Each track of the cleaning robot runs between an inner rail and an outer plate. This is the plate, 600 a year, two per robot, used outdoors and wet.

Datum: midway between the pulley axles; x ahead, y up. Glass is at y = -54; keep 10 mm off it.

- (262.5, 0): drive bearing housing, spigot 31.98 mm, four M4 screws on a 41 mm circle.
- (-262.5, 0): idler, adjustable 3 mm each way. Its 28 mm bearing dips 0.5 mm into the plate. Its carrier takes four M5 screws at x = -268.5 and -248.5, y = ±22; its jack block two M4 at x = -225.5, y = ±10.
- Roller axles at x = ±52.5 and ±157.5, y = -23.3, and spacers at x = ±130, y = 30: 7.97 mm spigots, 2 mm long, M6 threads.
- Carrying handle: 18 mm rod ends with M8 threads at x = ±73, y = 16, 190 N upward, 42 mm out.

Belt pull at each pulley bearing: 300 N.

The plate must line up a bearing, four rollers and an idler, and be light enough to lift off. I use 6 mm 6061: the M4 and M5 screws get 5 to 6 mm of thread straight in the plate, so nothing is needed behind it.

The outline is a plain slot shape, 607 × 82 mm, laser-cut. Its lower edge is 41 mm below the axles, 13 mm above the glass.

A laser edge isn't true enough to locate bearings, so the 32 mm bore and the six 8 mm spigot holes are milled. The spigots then place the plate, and the screws only clamp it. Outside, these holes are countersunk for M6 heads, which lie flush. Inside, a small chamfer guides the spigots in.

The idler gets a slot 29 mm wide, 1 mm more than its bearing, and 35 mm long for the 3 mm each way. The handle's 9 mm holes are plain, because its screws enter from inside.

The part in OpenSCAD (millimetres):

```openscad
// Outer plate. Here y = 0 is the glass, so the pulley axles are at y = 54; z = 0 is the inner face, and z points outward.

$fn = 96;
eps = 0.01;

CLEAR_8 = 9;  // ISO 273 clearance hole
SUNK_HEAD_6 = 13.44;  // ISO 10642
EDGE = 0.5;  // lead-in chamfers
SMALL_EDGE = 0.3;
WHEELBASE = 525;
BELT_BACK = 2;
BELT_TOOTH = [5.3, 3.5, 2.5];
PULLEY_R = 46.8;
PAD_T = 5.2;
BELT_R = PULLEY_R + BELT_BACK;
AXLE_Y = WHEELBASE / 2;
AXLE_Z = BELT_R + PAD_T;
ROLLER_D = 42;
ROLLER_PITCH = 105;
ROLLER_YS = [for (k = [0:3]) (k - 1.5) * ROLLER_PITCH];
ROLLER_Z = PAD_T + BELT_BACK + BELT_TOOTH[2] + ROLLER_D / 2;
PLATE_T = 6;
OUTER_R = 41;
UPPER_Z = 84;
SPACER_YS = [-130, 130];
SPIGOT_D = 8;
AXLE_HOLES = concat([for (y = ROLLER_YS) [y, ROLLER_Z]], [for (y = SPACER_YS) [y, UPPER_Z]]);
HANDLE_SPAN = 146;
HANDLE_Z = 70;
HOUSING_BOSS = 32;
HOUSING_PCD = 41;
TAKE_UP_BOLTS = [20, 44];
BOLTS_INWARD = 4;
BEARING_SLOT = 29;
TAKE_UP_TRAVEL = 3;
TENSION_BOLTS = 20;
TENSION_OFFSET = 37;

TAKE_UP_HOLES = [for (j = [-1, 1], i = [-1, 1])
    [i * TAKE_UP_BOLTS[0] / 2 + BOLTS_INWARD - AXLE_Y, j * TAKE_UP_BOLTS[1] / 2 + AXLE_Z]];
TENSION_HOLES = [for (s = [-1, 1]) [TENSION_OFFSET - AXLE_Y, AXLE_Z + s * TENSION_BOLTS / 2]];
HANDLE_HOLES = [for (s = [-1, 1]) [s * HANDLE_SPAN / 2, HANDLE_Z]];
DRIVE_HOUSING_HOLES = [for (a = [0:90:270])
    [AXLE_Y + HOUSING_PCD / 2 * cos(a), AXLE_Z + HOUSING_PCD / 2 * sin(a)]];

module at(points) {
    for (p = points) translate(p) children();
}

module slot(centers, d) {
    hull()
        for (s = [-1, 1]) translate([s * centers / 2, 0]) circle(d = d);
}

module outer_plate_blank() {
    difference() {
        translate([0, AXLE_Z]) slot(WHEELBASE, 2 * OUTER_R);
        translate([-AXLE_Y, AXLE_Z]) slot(2 * TAKE_UP_TRAVEL, BEARING_SLOT);
        at(HANDLE_HOLES) circle(d = CLEAR_8);
        at(TAKE_UP_HOLES) circle(d = 5);
        at(concat(TENSION_HOLES, DRIVE_HOUSING_HOLES)) circle(d = 4);
    }
}

// through hole with a 90 degree countersink, sink_r wide at the outer face
module sunk_hole(r, sink_r) {
    translate([0, 0, -eps]) cylinder(h = PLATE_T + 2 * eps, r = r);
    translate([0, 0, PLATE_T - (sink_r - r)])
        cylinder(h = sink_r - r + eps, r1 = r, r2 = sink_r + eps);
}

difference() {
    linear_extrude(PLATE_T) outer_plate_blank();
    translate([AXLE_Y, AXLE_Z]) sunk_hole(HOUSING_BOSS / 2, HOUSING_BOSS / 2 + EDGE);
    at(AXLE_HOLES) {
        sunk_hole(SPIGOT_D / 2, SUNK_HEAD_6 / 2);
        translate([0, 0, -eps])
            cylinder(h = SMALL_EDGE + eps, r1 = SPIGOT_D / 2 + SMALL_EDGE + eps, r2 = SPIGOT_D / 2);
    }
}
```
